Design the magnet body of a spring-applied holding brake. Its coil pulls a flat armature toward it, and its springs push the armature away. z = 0 is the face toward the armature, z runs rearward, and angles are anticlockwise from the right, seen from behind.

- Armature: 83 across, 0.15 mm ahead of the face when the brake is on.
- Coil: 41.2 inside, 58.8 outside, 14.6 long, potted; 24 V, 12 W.
- A two-way plug, 5.9 wide, is bonded in at 90°, z 7.
- Six springs: 6.4 across, 15.15 long when fitted, 82 N each.
- Three M4 screws from the front on a 72 circle at 30°, 150° and 270°.
- Housing seat at z 22: three M4 screws from behind on a 66 circle at 15°, 135° and 255°. The room is 84 across at the seat.
- The shaft passes through, 21.5 across.
- Holding torque 10 N m; 12,000 a year.

The body is a magnetic circuit first. It is pressed and sintered from a soft-magnetic powder with its coil groove in place, then drilled, tapped and ground on both faces, since the front face sets the air gap.

The groove runs from 41 to 59 mm and is 16 mm deep, which leaves room for potting over the coil. The back is 6 mm thick. At the 41 mm diameter it offers π x 41 x 6 = 773 mm² to the flux, close to the inner pole's 905 mm². A 6 mm slot at the top takes the plug.

The outer pole is 12 mm wide, enough to hold the springs outside the coil. Their pockets are 6.8 mm across on a 72 mm circle, between the screws. At 15 mm deep, plus the 0.15 mm gap, they give the fitted length. The bore of 23 mm clears the shaft by 0.75 mm a side.

The model, in CadQuery:

```python
"""Brake magnet body."""

import math
import cadquery as cq

BRAKE_D = 83
BRAKE_BORE = 23
BRAKE_BODY_T = 22
COIL_GROOVE = (41, 59)
COIL_GROOVE_DEEP = 16
LEAD_SLOT = 6
BRAKE_CIRCLE = 72
SPACER_ANGLE = 30
BRAKE_SCREW_CIRCLE = 66
BRAKE_SCREW_ANGLE = 15
SPRINGS = 6
SPRING_POCKET, SPRING_POCKET_DEEP = 6.8, 15


def polar(radius, angle):
    return radius * math.cos(math.radians(angle)), radius * math.sin(math.radians(angle))


def circle_of(diameter, count, start=0):
    return [polar(diameter / 2, start + 360 * k / count) for k in range(count)]


BRAKE_HOLES = circle_of(BRAKE_SCREW_CIRCLE, 3, BRAKE_SCREW_ANGLE)
SPRING_HOLES, SPACER_HOLES = circle_of(BRAKE_CIRCLE, SPRINGS), circle_of(BRAKE_CIRCLE, 3, SPACER_ANGLE)


def coil_groove():
    lead_slot = (
        cq.Workplane("XY")
        .center(0, BRAKE_D / 2 - 4)
        .rect(LEAD_SLOT, 20)
        .extrude(COIL_GROOVE_DEEP)
    )
    return (
        cq.Workplane("XY")
        .circle(COIL_GROOVE[1] / 2)
        .circle(COIL_GROOVE[0] / 2)
        .extrude(COIL_GROOVE_DEEP)
        .union(lead_slot)
    )


def magnet_body_blank(stock):
    """The body as it is sintered, with that stock on both faces."""
    return (
        cq.Workplane("XY", origin=(0, 0, -stock))
        .circle(BRAKE_D / 2)
        .circle(BRAKE_BORE / 2)
        .extrude(BRAKE_BODY_T + 2 * stock)
        .cut(coil_groove())
    )


body = (
    magnet_body_blank(0)
    .pushPoints(SPRING_HOLES)
    .circle(SPRING_POCKET / 2)
    .cutBlind(SPRING_POCKET_DEEP)
    .pushPoints(SPACER_HOLES + BRAKE_HOLES)
    .circle(2)
    .cutBlind(BRAKE_BODY_T + 1)
)

result = body
```
